This plate carries the motor of an upright ball-screw axis and also takes the blow when the slide runs to the top. Work from the screw's axis.

The motor is a 56.4 mm square stepper of 0.7 kg with a 38.1 pilot. Its four M4 screws, on a 47.14 square, come through its flange. The plate is screwed to the end of a 12 mm aluminium bed whose front face is 15 behind the axis. That end has two M5 threads, 16 to each side and 5 behind the face, 16 deep. The motor covers their heads.

On the side away from the motor, two rubber pads of 18 x 8 are stuck on, centred 21 to each side and 19 ahead of the axis. If the motor stalls there, they are pressed with 1.7 kN together. Volume: 400 a year.

The stall decides everything. The load acts 19 ahead of the axis while the screws are 20 behind it, so the plate levers about the back edge of the bed, 27 behind. Each screw then sees 1.7 x 46 / 7 / 2 = 5.6 kN. Class 10.9 screws preloaded to 7 kN keep the joint shut.

The plate is stressed most about 17.5 behind the axis, where the pilot bore and both countersinks cut into it. At 74 wide and 6 thick, 62 N m / 272 mm³ gives 228 MPa there, only just under the 235 of S235. Aluminium of this thickness would bend three times as far.

A flat outline with one large hole suits laser cutting; holes and countersinks follow, then blackening. The pilot bore is 38.2.

The M5 heads are countersunk flush under the motor. There is little room for them: 0.9 mm remains to the pilot bore and 0.8 mm to the nearest motor thread. The motor's M4 threads are in the plate itself, so no nuts are needed behind it.

The model, in FreeCAD:

```python
"""Z motor plate."""

import FreeCAD as App
import Part
from FreeCAD import Vector

DOWN = Vector(0, 0, -1)
SIDES = (-1, 1)
CLEAR = {3: 3.4, 4: 4.5, 5: 5.5, 6: 6.6, 8: 9}
SINK = 2.24  # countersunk head over thread, ISO 10642
MOTOR_HOLES = 47.14
MOTOR_PILOT = 38.1
MOTOR_SCREWS_AT = [(a * MOTOR_HOLES / 2, b * MOTOR_HOLES / 2) for a in SIDES for b in SIDES]
SCREW_H = 15
Z_MOTOR_PLATE_W = 74
MOTOR_PLATE_H = 58
MOTOR_PLATE_T = 6
MOTOR_PLATE_R = 3
PLATE_SCREW_SIDE, PLATE_SCREW_DOWN = 16, 5  # two M5 of class 10.9: a stall on the bumpers pulls each with 5.6 kN at most, under its preload of 7
PILOT_BORE = MOTOR_PILOT + 0.1  # NEMA 23 pilot

plate = Part.makeBox(Z_MOTOR_PLATE_W, MOTOR_PLATE_H, MOTOR_PLATE_T,
                     Vector(-Z_MOTOR_PLATE_W / 2, -MOTOR_PLATE_H / 2, -MOTOR_PLATE_T))
corners = [e for e in plate.Edges if abs(e.Length - MOTOR_PLATE_T) < 1e-6]
plate = plate.makeFillet(MOTOR_PLATE_R, corners)

holes = [Part.makeCylinder(PILOT_BORE / 2, MOTOR_PLATE_T, Vector(0, 0, 0), DOWN)]

# motor: tapped M4
for x, y in MOTOR_SCREWS_AT:
    holes.append(Part.makeCylinder(4 / 2, MOTOR_PLATE_T, Vector(x, y, 0), DOWN))

# bed: countersunk M5
sink_r = SINK * 5 / 2
for s in SIDES:
    p = Vector(s * PLATE_SCREW_SIDE, -SCREW_H - PLATE_SCREW_DOWN, 0)
    hole = Part.makeCylinder(CLEAR[5] / 2, MOTOR_PLATE_T, p, DOWN)
    holes.append(hole.fuse(Part.makeCone(sink_r, 0, sink_r, p, DOWN)))

for hole in holes:
    plate = plate.cut(hole)

result = plate.removeSplitter()
Part.show(result)
```
